- Carries a drone's inertial unit on four soft mounts, so that rotor vibration doesn't reach it.
- Datum: the centre of the four mounts, which stand on a 52 × 34 mm grid.
- Each mount is a hollow silicone ball of 0.4 N/mm. Its 5 mm neck snaps into a 2 mm panel, and its lips are 8 mm across.
- The unit is 41 × 30 mm, weighs 40 g and is fixed at the centre with foam tape.
- The rotors turn at about 76 Hz in hover; the suspended mass should ring below 35 Hz.
- A compass is mounted close by.
- Room: 80 mm along the grid's long side and 54 mm along the short side.
- Covered from the weather; ten a year.

Soft mounts work only if the mass on them is right, so I check the weight first. A plate of 64 × 46 × 2 mm in phenolic laminate weighs 8 g. With the 40 g unit, four balls of 0.4 N/mm give √(1,600 / 0.048) / 2π = 29 Hz. At 76 Hz they pass about a sixth of the vibration.

Laminate is non-magnetic, which suits the nearby compass. It is routed from sheet in one pass.

The 2 mm thickness fits the mounts' necks, and the four holes are 5 mm. The 6 mm corner radii are centred on these holes, which leaves an even 3.5 mm rim round each. Along the long side, the unit clears the mounts' lips by 1.5 mm at each end. Nothing else is cut into the plate, since the unit is taped.

The model, in CadQuery:

```python
"""Sensor deck."""

import cadquery as cq

SHEET = 2
DAMPER_NECK = 5
DAMPER_GRID, SENSOR_DECK = (52, 34), (64, 46)
DECK_CORNER = 6

result = (
    cq.Workplane("XY")
    .box(*SENSOR_DECK, SHEET, centered=(True, True, False))
    .edges("|Z")
    .fillet(DECK_CORNER)
    .faces(">Z")
    .workplane(origin=(0, 0, SHEET))
    .rarray(*DAMPER_GRID, 2, 2)
    .hole(DAMPER_NECK)
)
```
